- Reading lens in the folding sight of a compass, held to the eye.
- It must give a sharp, upright, enlarged view of dial marks 0.37 mm apart, about 50 mm away, to a relaxed eye.
- Datum: the shoulder of its seat. On the eye's side the seat is Ø11 and 1.4 deep. On the dial's side there is a Ø9.8 opening through 0.9 mm of plastic.
- Nothing may stand out on either side, because the sight folds flat between other parts.
- It stays in place for good, from −30 to +50 °C.
- 200,000 a year.

For a relaxed eye the marks should lie just inside the focal length, so with 50 mm to the dial I aim for 54. One curved face is enough. In acrylic (index 1.49) it needs a radius of 54 × 0.49 ≈ 26.4 mm, which over Ø9.6 is a bulge of only 0.44 mm.

The bulge goes towards the dial, inside the opening and well short of its 0.9 depth. The flat side faces the eye. The rim is Ø10.8 × 1.1, which lies on the shoulder with 0.1 all round for the bond, and 0.3 below the surface, away from scratches.

It is moulded in a polished tool. The gate is on a flat 0.4 mm deep at the edge, so that the stub it leaves does not foul the seat.

The part in CadQuery (millimetres):

```python
"""Lens."""

import math

import cadquery as cq

LENS_OPENING = 9.8
LENS_D = 10.8
LENS_EDGE = 1.1
LENS_SAG = 0.44
LENS_FLAT = 0.4


def lens_cap(d, sag):
    """A spherical cap that stands on z = 0."""
    radius = (d * d / 4 + sag * sag) / (2 * sag)
    half = math.asin(d / 2 / radius) / 2
    middle = (radius * math.sin(half), sag - radius + radius * math.cos(half))
    return (
        cq.Workplane("XZ")
        .moveTo(0, sag)
        .lineTo(0, 0)
        .lineTo(d / 2, 0)
        .threePointArc(middle, (0, sag))
        .close()
        .revolve(360, (0, 0), (0, 1))
    )


# flat that keeps the gate's vestige off the seat
flat = (
    cq.Workplane("XY")
    .box(2 * LENS_FLAT, LENS_D, LENS_EDGE, centered=(True, True, False))
    .translate((LENS_D / 2, 0, -LENS_EDGE))
)

lens = (
    cq.Workplane("XY")
    .circle(LENS_D / 2)
    .extrude(-LENS_EDGE)
    .union(lens_cap(LENS_OPENING - 0.2, LENS_SAG))
    .cut(flat)
)

result = lens
```
